- Moves both steering rods of a toy car sideways, 5.2 mm each way, and is brought back by a spring.
- Datum: the rack's middle; x is its travel, y forward, z up.
- Pinion above: 9 teeth, module 0.5, profile shift +0.5, axis along y at z 7.23, face from y -2.7 to 4.3. It pushes with up to 4.4 N.
- Greased ABS guide: rails at z -1.1, fences at y ±2.62, a hold-down at z 1.15 over x ±4.6, y -5.1 to -3.1. Behind, the guide is open between two stops at x ±7.2.
- Rods: 1.4 mm wire with Z-bends of 1.4 radius, at (±13.5, 0). They roll in by hand and tilt up to 16 degrees.
- Centring spring: two 0.65 mm legs between z -1.6 and -4.9, closing from both sides at (0, -8.5) with 1.8 to 2.25 N.
- 50,000 a year.

Low friction matters most here, because a spring of about 2 N has to bring the rack home. Acetal on greased ABS gives that.

The base is a flat bar, 32 x 5 x 2, that fits the guide with 0.12 mm at each side. The pinion sits high, so the teeth stand on a bed 3.1 mm above the bar. I core the bed from below to a 1.5 mm wall, which keeps the teeth from sinking as they cool. Ten teeth cover 15.7 mm; the pinion uses 5.2 each side of the middle, so it never runs off the end.

A tongue 4 mm wide reaches back through the opening. Its flanks meet the stops after (7.2 - 2) = 5.2 mm, which sets the travel without another part. Under it a 2 mm peg hangs down to z -5.2, past both spring legs.

The rod eyes are 1.6 at the waist and 3 at the faces, so the bends roll through and the rods can tilt.

The part in CadQuery (millimetres):

```python
"""Rack. About the middle of its plate. The teeth stand on a cored bed; the tongue's peg stands between the legs of the centring spring."""

from math import pi, radians, tan
import cadquery as cq

WALL = 1.5
DRAFT = 1.0
PIN_DRAFT = 0.6
RUN = 0.2
AXLE_Z = 32.5
ARM_X = 13.5
RACK_MODULE = 0.5
STEER_BACKLASH = 0.08
RACK_Y, RACK_W, RACK_L, RACK_T, RACK_TEETH, RACK_BED, ROD_X = 68, 5, 32, 2, 10, 3.1, ARM_X
TONGUE_W = 4
PEG_Y = 59.5
PEG_D = 2
COIL_Z = 28
ROD_D = 1.4
ROD_MOUTH = 3


def rod_eye():
    """Waisted, with mouths wide enough for a rod's bend to roll through; the rod rocks in the waist with little slack."""
    profile = [(0, -RACK_T / 2), (ROD_MOUTH / 2, -RACK_T / 2), ((ROD_D + RUN) / 2, 0), (ROD_MOUTH / 2, RACK_T / 2), (0, RACK_T / 2)]
    return cq.Workplane("XZ").polyline(profile).close().revolve(360, (0, 0), (0, 1))


pitch, face, lean = pi * RACK_MODULE, RACK_T / 2, RACK_MODULE * tan(radians(20))
half, root, bed = pitch / 4 - STEER_BACKLASH / 4, face + RACK_BED, RACK_TEETH * pitch / 2
tooth = [(-half - 1.35 * lean, root - 0.1 * RACK_MODULE), (half + 1.35 * lean, root - 0.1 * RACK_MODULE), (half - lean, root + 2.25 * RACK_MODULE), (-half + lean, root + 2.25 * RACK_MODULE)]

# plate and tongue
tongue_end = PEG_Y - RACK_Y - 1.6
rack = cq.Workplane("XY").box(RACK_L, RACK_W, RACK_T).edges("|Z").fillet(1)
tongue = (
    cq.Workplane("XY")
    .box(TONGUE_W, -tongue_end, RACK_T)
    .edges("|Z")
    .fillet(0.8)
    .translate((0, tongue_end / 2, 0))
)
rack = rack.union(tongue)

# bed and teeth
rack = rack.union(
    cq.Workplane("XY").workplane(offset=face).rect(2 * bed, RACK_W).extrude(root - face, taper=PIN_DRAFT)
)
one_tooth = cq.Workplane("XZ").polyline(tooth).close().extrude(RACK_W / 2 - 0.1, both=True)
for k in range(RACK_TEETH):
    rack = rack.union(one_tooth.translate(((k - (RACK_TEETH - 1) / 2) * pitch, 0, 0)))

# core of the bed
core = cq.Sketch().rect(2 * bed - 3, RACK_W - 3).vertices().fillet(0.5)
rack = rack.cut(
    cq.Workplane("XY").workplane(offset=-face).placeSketch(core).extrude(root - WALL + face, taper=DRAFT)
)

# peg
rack = rack.union(
    cq.Workplane("XY", origin=(0, PEG_Y - RACK_Y, -face))
    .circle(PEG_D / 2)
    .extrude(COIL_Z - 0.7 - AXLE_Z + face)
)

# rod eyes
for side in (1, -1):
    rack = rack.cut(rod_eye().translate((side * ROD_X, 0, 0)))

result = rack
```
